One circuit board in every robot link passes the power and data trunk on and feeds one servo or the head. Use one layout for all links. Datum: spine centre, x toward the joint's bearing side.

- It screws to four M3 posts on a 16 mm square, between bracket arms whose inner faces are at x = −24 and +22.
- It enters through an opening 62 mm across with flats at y = ±19.5, plus a slot 18 mm wide reaching y = ±27.5.
- The incoming cable comes from +x, is held by a saddle on the posts at x = −8, and must be soldered beyond it: two 1.3 mm² cores and a data pair.
- The next trunk's socket, 14.5 × 5.5 mm, stands centred at y = +23.5 in some links, −23.5 in others, and is absent in the first.
- The servo lead's plug, 9.9 × 4.5 mm, must pass through the board. It goes into a 4-pin JST PH socket, soldered through the board and centred at x = 0, y = +14.5, its row of legs along x.

The trunk carries about 4 A crawling and 20 A briefly. Quantity: 140 a year.

I choose 1.6 mm FR4, etched and routed to shape. The main rectangle is 45 × 37 mm and centred at x = −1, because the arms stand unequally about the spine; that leaves 0.5 mm beside each arm. Its corners are cut by 6 mm, which eases it through the round opening.

The trunk's sockets lie outside the rectangle, so two tongues, 16 mm wide and 53 mm from tip to tip, reach out to carry them. Both tongues are drilled for the same socket. At most one is fitted, so the same board serves every link.

Four 3.2 mm holes match the posts. The cable's holes lie at x = −17 and −21, beyond the saddle, so the joint's flexing stops before the solder: 1.8 mm for the power cores, 0.7 mm for the data pair. A 5.5 × 11 mm window passes the servo lead's plug with about 0.5 mm on each side.

Four 0.8 mm holes at y = +14.5, at x = −3, −1, +1 and +3, take the legs of the servo lead's socket, which stand 2 mm apart. Without them the board couldn't feed a servo or the head.

The part in FreeCAD (millimetres):

```python
"""Link board."""

import FreeCAD as App
import Part
from FreeCAD import Vector

BOLTS = 16
PORT_AT = 23.5
HORN_ARM, IDLER_ARM = 26, 24  # the arms' outer faces from the spine; the idler arm is set in to leave the trunk room
PCB = 1.6
LINK_PCB, LINK_PCB_CORNER, LINK_PCB_HOLE, LINK_PCB_TONGUES = (45, 37), 6, 3.2, (16, 53, 1)
LINK_PCB_WINDOW, LINK_PCB_WINDOW_Y = (5.5, 11, 1), 5.5  # passes the plug of the servo's lead
TRUNK_PADS = [(-17, -2.2, 1.8), (-17, 2.2, 1.8), (-21, -0.9, 0.7), (-21, 0.9, 0.7)]  # x, y and hole of plus, minus and the data pair
LEAD_PADS = [(x, 14.5, 0.8) for x in (-3, -1, 1, 3)]  # x, y and hole of the legs of the servo lead's socket
BUS_SOCKET = (5.5, 14.5, 12.4)
BUS_PINS = [(0, -4.5, 2), (0, 0.5, 2), (-1, 5, 0.8), (1, 5, 0.8)]  # across, along and hole of the trunk's plus, minus and data pair
BOLT_SPOTS = [(x * BOLTS / 2, y * BOLTS / 2) for x in (-1, 1) for y in (-1, 1)]
BRACKET_MID = (IDLER_ARM - HORN_ARM) / 2


def turn(axis, angle):
    return App.Placement(Vector(0, 0, 0), App.Rotation(axis, angle))


def move(x, y, z):
    return App.Placement(Vector(x, y, z), App.Rotation())


X, Z = Vector(1, 0, 0), Vector(0, 0, 1)
FLIP = turn(X, 180)
LINK_PORTS = [FLIP * turn(Z, angle) * move(0, -PORT_AT, BUS_SOCKET[2]) * turn(Z, -90) for angle in (0, 180)]
UPRIGHT_LEGS = [(move(x, y, -BUS_SOCKET[2]) * FLIP, hole) for x, y, hole in BUS_PINS]


def socket_holes(mouth, legs):
    """The x, y and diameter of the holes that a socket with its mouth there needs in its board."""
    spots = [((mouth * leg).Base, hole) for leg, hole in legs]
    return [(spot.x, spot.y, hole) for spot, hole in spots]


def plate(width, length, x=0, y=0):
    """A plate of the board's thickness, centred on x and y."""
    return Part.makeBox(width, length, PCB, Vector(x - width / 2, y - length / 2, 0))


def upright_edges(shape):
    return [e for e in shape.Edges if abs(e.Vertexes[0].Z - e.Vertexes[-1].Z) > PCB / 2]


def rounded_plate(width, length, radius, x=0, y=0):
    """A centred plate with rounded corners."""
    box = plate(width, length, x, y)
    return box.makeFillet(radius, upright_edges(box))


board = plate(*LINK_PCB, x=BRACKET_MID)
board = board.makeChamfer(LINK_PCB_CORNER, upright_edges(board))
board = board.fuse(rounded_plate(*LINK_PCB_TONGUES)).removeSplitter()
board = board.makeFillet(LINK_PCB_TONGUES[2], [
    e for e in upright_edges(board)
    if abs(abs(e.CenterOfMass.x) - LINK_PCB_TONGUES[0] / 2) + abs(abs(e.CenterOfMass.y) - LINK_PCB[1] / 2) < 0.01
])

cuts = [rounded_plate(*LINK_PCB_WINDOW, y=LINK_PCB_WINDOW_Y)]
for x, y in BOLT_SPOTS:
    cuts.append(Part.makeCylinder(LINK_PCB_HOLE / 2, PCB, Vector(x, y, 0)))
for x, y, hole in [*TRUNK_PADS, *LEAD_PADS, *(hole for mouth in LINK_PORTS for hole in socket_holes(mouth, UPRIGHT_LEGS))]:
    cuts.append(Part.makeCylinder(hole / 2, PCB, Vector(x, y, 0)))

result = board.cut(cuts)
Part.show(result)
```
